A child's hand exoskeleton has a plate on the back of the hand, and this strap holds it there by passing round the ball of the thumb and under the palm. It hooks onto two studs on the plate, 50 mm apart across the hand, the one on the little finger's side 2 mm higher and 8 mm nearer the fingers. Each stud has a 1.8 mm neck, 1.6 mm long, under a 3.6 mm head. The palm's underside is about 35 mm below the studs.

A narrow web strap is sewn to it under the palm. The held object weighs 0.5 kg, so allow 5 N in either side. It lies on skin, gets wet, and has to fit hands that differ by about 10 mm in girth, with no tools to adjust it. Thirty a year.

Skin contact, water and a stud that must pass through a hole smaller than its head all point to soft rubber. I cut the strap flat from 1 mm EPDM sheet; it needs no buckle and no mould.

It is 5.5 mm wide and, laid flat, about 155 mm long. Three 1.8 mm holes at each end, 3.1 mm apart, fit the studs' necks and stretch over their heads. On the innermost holes the strap is at its shortest. Moving out to the last hole adds 6.2 mm at the thumb's end and, since the other end turns off by 33°, 6.2 × cos 33° = 5.2 mm there. That is 11.4 mm in all, which covers the range asked for.

The weakest section is beside a hole, where 3.7 mm² is left: 5 N there is 1.4 MPa. The last hole keeps 1.5 mm of rubber to the strap's end. The end on the little finger's side turns off by 33°.

Rubber alone doesn't hold the plate down. 5 N on its full 5.5 mm² is 0.9 MPa, which stretches soft EPDM of 60 Shore A by about 30%: some 40 mm over the 135 mm between the studs, so the plate could lift by about 20 mm. A woven polyester tape, 5 mm wide and 0.3 mm thick, is therefore sewn along the outer face, ending 5 mm short of the innermost hole at each end. The tape takes the pull, and the bare ends still stretch over the studs.

Some lift remains. At 5 N the tape gives about 1%, or 1.3 mm. On the innermost holes each bare end gives 1.5 mm more, and the plate lifts by half the sum, about 2 mm. On the outermost holes 11 mm of rubber is bare at each end, with the free holes in it, and gives about 4 mm: there the plate lifts by about 5 mm.

The tape lies outside the bends and doesn't give way to them, so the flat strap is cut 3 mm longer than the rubber's middle line as worn. The web strap is sewn on over the tape: I ask its designer to set its end 0.3 mm further out.

The part in CadQuery (millimetres):

```python
"""Palm strap. Three holes at each end set its length. The end on the little finger's side turns off at an angle.
A woven tape along its outer face keeps it from stretching. It is drawn as worn, not flat. The origin is at the wrist end of the hand plate: x runs toward the fingers, y toward the little finger's side and z up."""

import math
import cadquery as cq

ARCH_Y = 5.5
ARCH_Z = -95.3
COVER_R = 100
STUDS = ((5.7, -16.3), (13.8, 12.1))
STUD_D = 1.8
PALM_STRAP_W, PALM_STRAP_T, PALM_HOLE_PITCH = 5.5, 1, 3.1
PALM_TAPE_W, PALM_TAPE_T, PALM_TAPE_END = 5, 0.3, 5  # woven polyester, sewn on; it ends so far short of the innermost holes


def on_arch(x, angle, r):
    a = math.radians(angle)
    return cq.Vector(x, ARCH_Y + r * math.sin(a), ARCH_Z + r * math.cos(a))


def heading(degrees):
    a = math.radians(degrees)
    return complex(math.cos(a), math.sin(a))


def phase(p):
    return math.atan2(p.imag, p.real)


def xy(p):
    return p.real, p.imag


class Run:
    def __init__(self, plane, start, heading, steps):
        self.plane, self.start, self.heading, self.steps = plane, start, heading, steps


def belt(plane, *wheels):
    """The run from a point round wheels (u, v, radius) to a point; a positive radius turns left."""
    wheels = [(complex(w[0], w[1]), w[2] if len(w) > 2 else 0) for w in wheels]
    lines = [(math.degrees(phase(b - a) - math.asin((s - r) / abs(b - a))), math.sqrt(abs(b - a) ** 2 - (s - r) ** 2)) for (a, r), (b, s) in zip(wheels, wheels[1:])]
    turns = [math.copysign((b[0] - a[0]) * math.copysign(1, r) % 360, r) for a, b, (_, r) in zip(lines, lines[1:], wheels[1:])] + [0]
    return Run(plane, wheels[0][0], lines[0][0], [(length, turn, abs(r)) for (_, length), turn, (_, r) in zip(lines, turns, wheels[1:])])


def run_length(run):
    return sum(straight + math.radians(abs(turn)) * r for straight, turn, r in run.steps)


def travel(run, distance):
    """Point and direction so far along a run."""
    p, d = run.start, heading(run.heading)
    for straight, turn, r in run.steps:
        go = min(straight, distance)
        p, distance = p + d * go, distance - go
        if turn and distance > 0:
            angle = min(abs(turn), math.degrees(distance / r))
            centre, swing = p + 1j * d * math.copysign(r, turn), heading(math.copysign(angle, turn))
            p, d, distance = centre + (p - centre) * swing, d * swing, distance - math.radians(angle) * r
    return p + d * distance, d


def part_run(run, first, last):
    """The part of a run between two distances."""
    steps, s = [], 0
    for straight, turn, r in run.steps:
        ends = s, s + straight, s + straight + math.radians(abs(turn)) * r
        a, b, c = (min(max(end, first), last) for end in ends)
        steps.append((b - a, math.copysign(math.degrees((c - b) / r), turn) if r else 0, r))
        s = ends[2]
    p, d = travel(run, first)
    return Run(run.plane, p, math.degrees(phase(d)), steps)


def along(run, distance):
    """The frame so far along a run: x forward, z to its left."""
    p, d = travel(run, distance)
    u, v = run.plane.xDir, run.plane.yDir
    return cq.Plane(run.plane.toWorldCoords(xy(p)), u * d.real + v * d.imag, v * d.real - u * d.imag)


def run_edges(run, offset=0):
    """Lines and arcs beside a run, as lists of two or three points."""
    def beside(s):
        p, d = travel(run, s)
        return xy(p + 1j * d * offset)

    edges, s = [], 0
    for straight, turn, r in run.steps:
        arc = math.radians(abs(turn)) * r
        if straight > 0:
            edges.append([beside(s), beside(s + straight)])
        if arc > 0:
            edges.append([beside(s + straight + arc * f) for f in (0, 0.5, 1)])
        s += straight + arc
    return edges


def strip(run, low, high, width):
    """A strip along a run, between two offsets from its line and centred across its width."""
    out, back = run_edges(run, low), run_edges(run, high)
    edges = out + [[out[-1][-1], back[-1][-1]]] + [edge[::-1] for edge in reversed(back)]
    outline = cq.Workplane(run.plane).workplane(offset=-width / 2).moveTo(*edges[0][0])
    for _, *points in edges:
        outline = outline.lineTo(*points[0]) if len(points) == 1 else outline.threePointArc(*points)
    return outline.close().extrude(width)


STUD_FEET = [on_arch(x, angle, COVER_R + PALM_STRAP_T / 2) for x, angle in STUDS]
STUD_LINE = STUD_FEET[1] - STUD_FEET[0]
PALM_PLANE = cq.Plane(STUD_FEET[0], (STUD_LINE.x, STUD_LINE.y, 0), (STUD_LINE.y, -STUD_LINE.x, 0))
PALM_TAIL, PALM_BOTTOM, PALM_TAB_YAW = 2 * PALM_HOLE_PITCH + 2.4, -33.5, 33


def in_plane(plane, p):
    local = plane.toLocalCoords(p)
    return complex(local.x, local.y)


def palm_run():
    """From the thumb's stud round the ball of the thumb, under the palm and up to the other stud."""
    (a, u), (b, v) = [(in_plane(PALM_PLANE, foot), heading(-angle)) for foot, (_, angle) in zip(STUD_FEET, STUDS)]
    bottom = PALM_BOTTOM - STUD_FEET[0].z
    return belt(PALM_PLANE, xy(a + PALM_TAIL * u), (*xy(a - (3 + 8j) * u), 8), (-7.5, -16, 8), (2, bottom + 14, 14), (b.real - 11, bottom + 14, 14), (*xy(b + (2.5 - 2j) * v), 2), xy(b))


PALM_RUN, PALM_TAB = palm_run(), (-1, PALM_TAIL)
PALM_HOLES = [(PALM_TAIL - k * PALM_HOLE_PITCH, 0) for k in range(3)]
TAB_HOLES = [(k * PALM_HOLE_PITCH, 0) for k in range(3)]
PALM_TAPE_RUN = part_run(PALM_RUN, PALM_TAIL + PALM_TAPE_END, run_length(PALM_RUN) - PALM_TAPE_END)

tab = along(PALM_RUN, run_length(PALM_RUN)).rotated((0, 0, -PALM_TAB_YAW))
strap = (
    strip(PALM_RUN, -PALM_STRAP_T / 2, PALM_STRAP_T / 2, PALM_STRAP_W)
    .union(strip(PALM_TAPE_RUN, -PALM_STRAP_T / 2 - PALM_TAPE_T, 0, PALM_TAPE_W))  # the tape, drawn as one solid with the rubber
    .union(cq.Workplane(tab).pushPoints([(sum(PALM_TAB) / 2, 0)]).box(PALM_TAB[1] - PALM_TAB[0], PALM_STRAP_W, PALM_STRAP_T))
    .cut(cq.Workplane(along(PALM_RUN, 0)).pushPoints(PALM_HOLES).cylinder(2.4, STUD_D / 2))
    .cut(cq.Workplane(tab).pushPoints(TAB_HOLES).cylinder(2.4, STUD_D / 2))
)

result = strap
```
